- Turns a small gearmotor's half turn into a 14 mm stroke of a latch slide in a tote gripper.
- Motor shaft: 6 mm, pointing down, with a flat 2.5 from its axis. It ends at height 12 above the tote's rim.
- The slide lies at heights 7 to 10 and has a cross slot 4.25 wide for a standard 4 x 14 dowel pin.
- Screw heads under the motor's bracket come down to height 23.
- Peak torque 0.5 N m; half a turn in 0.3 s, at every pick.
- The motor must be replaceable, so the joint on the shaft has to come apart.
- Dry, some dust. 800 a year.

A 14 mm stroke from half a turn means a pin at 7 radius. At 0.5 N m it pushes with 71 N, so strength isn't the issue; holding shaft and pin firmly in 13 mm of height is.

The crank is a plain disc, 24 across and 10 high, turned from 303 stainless bar, which cuts freely and doesn't rust. A disc needs no milled arm. It sits from height 11 to 21, 1 above the slide and about 2 below the screw heads.

The bore is reamed to 6.02 for the shaft. The pin's hole is 3.98, a press fit over 9 mm of the dowel, and leaves 2 mm of wall to the bore. The dowel stands out 5 below and passes through the slide.

An M4 set screw bears on the shaft's flat. It enters at a right angle to the pin, so the two holes don't meet. Both are made in one jig after turning.

The part in CadQuery (millimetres):

```python
"""Latch crank. z = 0 is its underside, at height 11 above the tote's rim."""

import cadquery as cq

CRANK_R = 7
CRANK_D = 24
CRANK_H = 10
CRANK_PIN = 4

crank = (
    cq.Workplane("XY")
    .circle(CRANK_D / 2)
    .circle(6.02 / 2)
    .extrude(CRANK_H)
    .faces(">Z")
    .workplane(origin=(0, 0, CRANK_H))
    .moveTo(CRANK_R, 0)
    .hole(CRANK_PIN - 0.02)
)

# radial hole from the bore out through the +y side
radial = (
    cq.Workplane("XZ", origin=(0, 0, CRANK_H / 2))
    .circle(4 / 2)
    .extrude(-CRANK_D / 2)
)

result = crank.cut(radial)
```
